- Outer housing of a rail-mounted surge protector with two plug-in cartridges.
- Width 36 mm, fixed by neighbouring devices. Heights from the foot's underside: shoulders 49.5, cartridge seat 23, face of the 35 mm rail 5.5.
- Cartridges: 17.8 × 45 mm on 18 mm pitch, with end grooves 1.4 wide and 0.85 deep, 7.2 mm either side of each middle. Blades 4 × 1 mm reach 9 mm below the seat, at ±4.5 from each cartridge's middle and ±18.9 along it. A key of 3 × 5 mm sits 1 to 6 mm off centre, toward the line terminals. Round its line blades the cartridge is hollow to 5.5 mm above the seat.
- Line screws at ±4.4 and ±13.2, 35 mm from the middle, heads 6.5 mm; the PE screw opposite, 9 mm off centre, head 10 mm. Drivers must reach them; the screws must not fall out.
- Wires: 5 mm for lines, 8 mm for PE, plus a PE fork 12 × 2 mm seated at height 36.1.
- It closes over a carrier with six side barbs, 4 mm wide, and partitions between the line poles, 1.3 mm thick under the cartridges.
- It holds down the line tongues, against which the wires are clamped (top at height 25.5), the bracket that seats the PE fork, and the sprung rail latch: 12 mm wide, top at height 5.2, sliding out 2.5 mm through the middle of the PE end.
- IP20; unlike poles 6.3 mm apart along surfaces; −40 to 85 °C. Yearly need: 100,000.

A single hood leaves no seam between the poles on the touchable side. It is moulded in PA6-GF30 V0, the core forming the hollow and slides forming wire entries and side windows.

- The flanks are 0.9 mm thick at the rim, because the terminals need the width; the ends are 1.9 mm.
- The bay is 45.6 mm long, 0.3 mm clear of the cartridge at each end. Ribs 1.1 mm wide guide its grooves.
- Shrouds 5 mm high surround the line blade slots and lengthen the way to live metal.
- Grooves under the bay floor, 2.5 mm deep, lap the carrier's partitions.
- Access holes of 5.2 and 7.3 mm pass a driver but trap the 6.5 and 10 mm heads.
- Wire entries have funnels that guide loose strands in. The fork slot is 13.4 mm wide, with a lip 2.1 mm above the seat.
- Six windows of 4.4 × 3 mm take the barbs.

CAD program (build123d, mm):

```python
"""Shell."""

from build123d import *

DRAFT, PLAY = 0.5, 0.2
SIDES = (-1, 1)
MODULE, END, NOSE = 18, 45, 22.5
RAIL_FLOOR, RAIL_HALF = 5.5, 17.65  # EN 60715 TH 35: recess 35.3; the foot stops at the standard 5.5
SHOULDER = RAIL_FLOOR + 44  # DIN 43880
BAY_FLOOR, KNEE, LEDGE, HEEL = 23, 38.7, 43.5, 4
WALL, SIDE_WALL, END_WALL, RIM = 1.5, 0.9, 1.9, 1.4
UNDER_BAY = BAY_FLOOR - WALL
BAYS = (-MODULE / 2, MODULE / 2)
BAY_HALF = NOSE + 0.3  # room for the polyamide cover to swell
POLE_PITCH = 8.8
POLES = [(n - 1.5) * POLE_PITCH for n in range(4)]
PARTITIONS, CROSS_WALL = (-POLE_PITCH, 0, POLE_PITCH), 12
EARTH_X, TERMINAL_Y = BAYS[1], 35
SNAPS = [(-33.2, 6.8), (0, 9.4), (33.2, 6.8)]  # middle and sill of each side window
SNAP_W, SNAP_H = 4.4, 3
CAGE_LENGTH = 8
ROOF = 4
CREST = 0.3
CAGE_FRONT, CAGE_BACK = TERMINAL_Y + CAGE_LENGTH / 2, TERMINAL_Y - CAGE_LENGTH / 2
TOWER_BACK = CAGE_BACK - PLAY - WALL
BAY_WALL = NOSE + 1.6
POST = (RAIL_HALF + 0.5, 22.1)
BRACKET = 2
BRACKET_L = 12.5
BRACKET_H = 14
LINE = dict(wall=0.8, floor=1.8, width=5.2, opening=5.5, travel=5.15, apron=5, entry=(5.2, 5.5),
            bar=1.5, bend=1.2, tongue=4.8, under=24, tip=40.6, riser=TOWER_BACK - 0.1,
            thread=4, pitch=0.7, shank=11, pilot=1.2, head=6.5, head_h=3.4, access=5.2,
            recess=2.2, slot=(4.4, 0.85), cone=(1.3, 2.2))  # ISO 8764 cross driver No. 1, or a blade 0.8 x 4
EARTH = dict(wall=1.2, floor=2.2, width=9.2, opening=8.5, travel=BRACKET_H - BRACKET - ROOF - PLAY, apron=6, entry=(9.6, 9.3),
             bar=3, bend=3, tongue=8.8, under=19.1, tip=TERMINAL_Y + BRACKET_L / 2, riser=26.6,  # the tongue bears the screw's pull between the bracket's legs
             thread=5, pitch=0.8, shank=13.5, pilot=0.6, head=10, head_h=4, access=7.3,
             recess=2.8, slot=(5.8, 1.05), cone=(2, 3.2))  # ISO 8764 cross driver No. 2, or a blade 1 x 5.5
TERMINALS = [(x, 1, LINE) for x in POLES] + [(EARTH_X, -1, EARTH)]
FORK_SEAT = EARTH["under"] + EARTH["bar"] + BRACKET_H
LATCH_W = 12
LATCH_Z = 1.9
LATCH_H = 3.3
GUIDE_X, GUIDE_W, GUIDE_DEPTH = 7.2, 1.4, 0.85
KEY_Y = (1, 6)
KEY_W = 3
BLADE_T = 1
BLADE_W = 4
BLADE_X = MODULE / 4
BLADE_Y = 18.9
SHROUD, SHROUD_H = (6.8, 3.8), 5  # rises from the bay floor into the cartridge, round each line blade


def about(middle, size):
    return middle - size / 2, middle + size / 2


def downward(x, y, z):
    return Plane((x, y, z), (1, 0, 0), (0, 0, -1))


def drafted(plane, sketch, height, mode=Mode.ADD, draft=DRAFT):
    """A sketch, extruded with draft from a plane."""
    add(plane * extrude(sketch, height, taper=draft, mode=Mode.PRIVATE), mode=mode)


def pad(plane, us, vs, height, mode=Mode.ADD, draft=DRAFT):
    """A block on a plane."""
    with BuildSketch() as section:
        with Locations((sum(us) / 2, sum(vs) / 2)):
            Rectangle(abs(us[1] - us[0]), abs(vs[1] - vs[0]))
    drafted(plane, section.sketch, height, mode, draft)


def rib(xs, ys, z0, z1, mode=Mode.ADD, draft=DRAFT):
    """An upright block that narrows from z0 to z1."""
    way = 1 if z1 > z0 else -1
    pad(Plane((0, 0, z0), (1, 0, 0), (0, 0, way)), xs, [way * y for y in ys], abs(z1 - z0), mode, draft)


def cut(xs, ys, z0, z1, draft=0):
    rib(xs, ys, z0, z1, Mode.SUBTRACT, draft)


def profile(plane, points, span, mode=Mode.ADD):
    """A polygon, extruded over a span along the plane's normal."""
    with BuildSketch(plane.offset(min(span))) as section:
        Polygon(*points, align=None)
    extrude(section.sketch, max(span) - min(span), dir=plane.z_dir, mode=mode)


def cage_floor(size):
    return size["under"] - size["opening"]


def tongue_top(size):
    return size["under"] + size["bar"]


def cage_roof(size):
    underside = size["opening"] + size["bar"] + PLAY
    return underside, underside + ROOF


def screw_stop(size):
    """A screw that is undone too far runs off its thread before its head reaches this height."""
    return cage_floor(size) + cage_roof(size)[1] - size["pilot"] + size["shank"] + size["head_h"] + PLAY


def shell_room():
    # The hollow of the shell
    with BuildPart() as room:
        rib(about(0, 2 * (MODULE - SIDE_WALL)), about(0, 2 * (END - END_WALL)), 0, SHOULDER)
        fillet(room.edges().filter_by_position(Axis.Z, 1, SHOULDER - 1), 0.4)
        half = [(BAY_WALL, UNDER_BAY), (BAY_WALL + 0.25, SHOULDER - WALL), (KNEE - 0.8, SHOULDER - WALL),
                (END - 3, LEDGE - WALL), (END, LEDGE - WALL), (END, 0)]
        profile(Plane.YZ, half + [(-y, z) for y, z in reversed(half)], (-MODULE, MODULE), Mode.INTERSECT)
        # Bosses that trap the screw heads, and ribs that hold the tongues and the fork bracket down
        for x in POLES:
            cut(about(x, 7.2), about(TERMINAL_Y, 7.2), SHOULDER, screw_stop(LINE), DRAFT)
            cut(about(x, 1.4), (TERMINAL_Y, END), SHOULDER, screw_stop(LINE), DRAFT)
            cut(about(x, 1.4), (CAGE_FRONT + 0.1, END), SHOULDER, tongue_top(LINE) + PLAY, DRAFT)
        with BuildSketch() as boss:
            Circle(EARTH["access"] / 2 + 1.1)
        drafted(downward(EARTH_X, -TERMINAL_Y, SHOULDER), boss.sketch, SHOULDER - screw_stop(EARTH), Mode.SUBTRACT)
        cut(about(EARTH_X, 1.2), (-TERMINAL_Y, -NOSE), SHOULDER, screw_stop(EARTH), DRAFT)
        cut(about(EARTH_X, 1.2), (EARTH["head"] / 2 + PLAY - TERMINAL_Y, -NOSE), SHOULDER, FORK_SEAT + PLAY, DRAFT)
        # Grooves under the bay floor that lap the carrier's partitions
        for x in [wall + side * 1.1 for wall in PARTITIONS for side in SIDES]:
            cut(about(x, 0.9), (CROSS_WALL + 0.8, BAY_WALL), UNDER_BAY, UNDER_BAY - 2.5, DRAFT)
        # Angled rib that guides the earth cage and keeps the latch and its spring in their trough
        for xs, ys in (((1.1, 3), (-END, 1 - CAGE_BACK)), ((-2, 3), about(-CAGE_BACK, 2))):
            cut(xs, ys, SHOULDER, LATCH_Z + LATCH_H + PLAY, DRAFT)
        # Post that takes the rail's push just behind the latch's nose, so that the latch slides and doesn't cock
        cut(about(0, 2), [-y for y in POST], UNDER_BAY, LATCH_Z + LATCH_H + PLAY, DRAFT)
    return room.part


def wire_entry(x, end, size, radius, funnel):
    """An arched opening with a funnel, in an end wall."""
    face = Plane((x, end * END, cage_floor(size) + CREST), (end, 0, 0), (0, -end, 0))
    (width, height), arches = size["entry"], []
    for grow in (funnel, 0):
        with BuildSketch(face.offset(funnel - grow)) as arch:
            with Locations((0, height / 2)):
                Rectangle(width + 2 * grow, height + 2 * grow)
            fillet(arch.vertices().group_by(Axis.Y)[-1], radius + grow)
        arches.append(arch.sketch)
    loft(arches, ruled=True, mode=Mode.SUBTRACT)
    extrude(arches[1], END_WALL, mode=Mode.SUBTRACT)


with BuildPart() as shell:
    with BuildSketch(Plane.YZ):
        with BuildLine():
            Polyline((-END, LEDGE), (-END, HEEL), (-END + HEEL, 0), (-19.8, 0), (-18.8, 0.6), (-RAIL_HALF, 6.3),
                     (18.2, 6.3), (18.4, 0.8), (19.3, 0), (END, HEEL), (END, LEDGE))
            for end in SIDES:
                ThreePointArc((end * END, LEDGE), (end * 42.4, 47), (end * KNEE, SHOULDER))
                Polyline((end * KNEE, SHOULDER), (end * (BAY_HALF + 0.25), SHOULDER), (end * BAY_HALF, BAY_FLOOR))
            Line((-BAY_HALF, BAY_FLOOR), (BAY_HALF, BAY_FLOOR))
        make_face()
    extrude(amount=MODULE, both=True)
    chamfer([e for e in shell.edges() if abs(e.center().X) > 1 and abs(e.center().Y) > NOSE + 1 and e.center().Z > HEEL], 0.6)
    for end in SIDES:
        # Scoop between the rims of each shoulder
        with BuildSketch(Plane.YZ) as scoop:
            Polygon(*[(end * y, z) for y, z in [(KNEE - 3, SHOULDER), (KNEE, SHOULDER), (END - 2, LEDGE + 0.3), (END - 0.6, LEDGE + 0.3),
                                                (END + 1, LEDGE - 1.3), (END + 1, SHOULDER + 1), (KNEE - 3, SHOULDER + 1)]], align=None)
            fillet([v for v in scoop.vertices() if KNEE - 1 < abs(v.X) < END - 1], 2)
        extrude(amount=MODULE - RIM, both=True, mode=Mode.SUBTRACT)
        # Guide ribs for the cartridges, with a lead-in
        for x in [bay + side * GUIDE_X for bay in BAYS for side in SIDES]:
            rib(about(x, GUIDE_W - 0.3), (end * (BAY_HALF - GUIDE_DEPTH), end * (NOSE + 1)), BAY_FLOOR, SHOULDER)
        lead_in = [(BAY_HALF, SHOULDER), (BAY_HALF - 1, SHOULDER), (BAY_HALF - 1, SHOULDER - 1.7)]
        profile(Plane.YZ, [(end * y, z) for y, z in lead_in], (-MODULE, MODULE), Mode.SUBTRACT)
    add(shell_room(), mode=Mode.SUBTRACT)
    for x, end, size in TERMINALS:
        with Locations((x, end * TERMINAL_Y, SHOULDER)):
            Hole(size["access"] / 2, SHOULDER - screw_stop(size))
    with Locations((EARTH_X, -TERMINAL_Y, SHOULDER)):
        Cone(EARTH["access"] / 2 - 0.2, EARTH["access"] / 2 + 0.8, 1.4, mode=Mode.SUBTRACT)
    wire_entry(EARTH_X, -1, EARTH, 2.2, 1.4)
    for x in POLES:
        wire_entry(x, 1, LINE, 1.5, 0.8)
    # Slot for a fork busbar, with a lip before the screw head
    front, slot_w, slot_z = Plane((0, -END, 0), (-1, 0, 0), (0, 1, 0)), 13.4, (FORK_SEAT - 1.4, FORK_SEAT + 2.4)
    cut(about(EARTH_X, slot_w), (-END, -END + 2.5), *slot_z)
    pad(front, about(-EARTH_X, slot_w + 1.6), (slot_z[0] - 0.8, slot_z[1] + 0.8), 0.8, Mode.SUBTRACT, 45)
    rib(about(EARTH_X, 8), (-END + 0.3, -END + 2.1), slot_z[1] + 0.8, FORK_SEAT + 2.1, draft=0)
    # Blank panel, rectangular port, latch notch and corner reliefs
    cut((-14.5, -2), (-END, -END + 0.2), 13.7, 20.9)
    cut((0.2, 2.2), (-END, -END + 2.5), 10.4, 13.3)
    cut(about(0, LATCH_W + 2 * PLAY), (-END, -END + 2.5), 0, LATCH_Z + LATCH_H + PLAY)
    for side in SIDES:
        cut(about(side * 16.1, 1), (-END, -END + 2.5), 0, HEEL + 0.4)
        for y, sill in SNAPS:
            cut((side * (MODULE - 2), side * MODULE), about(y, SNAP_W), sill, sill + SNAP_H)
    # Funnelled blade slots, shrouded at the line end, and key holes in the bay floor
    for x in [bay + side * BLADE_X for bay in BAYS for side in SIDES]:
        top = BAY_FLOOR + SHROUD_H
        rib(about(x, SHROUD[0]), about(BLADE_Y, SHROUD[1]), BAY_FLOOR, top, draft=2)
        cut(about(x, BLADE_W + 0.8), about(BLADE_Y, BLADE_T + 0.8), top, UNDER_BAY, DRAFT)
        cut(about(x, BLADE_W + 1.6), about(BLADE_Y, BLADE_T + 1.6), top, top - 1, 30)
        cut(about(x, BLADE_W + 2), about(-BLADE_Y, BLADE_T + 1.9), BAY_FLOOR, UNDER_BAY, 20)
    for bay in BAYS:
        cut(about(bay, KEY_W + 2), (KEY_Y[0] - 1, KEY_Y[1] + 1), BAY_FLOOR, UNDER_BAY, 20)

result = shell.part
```
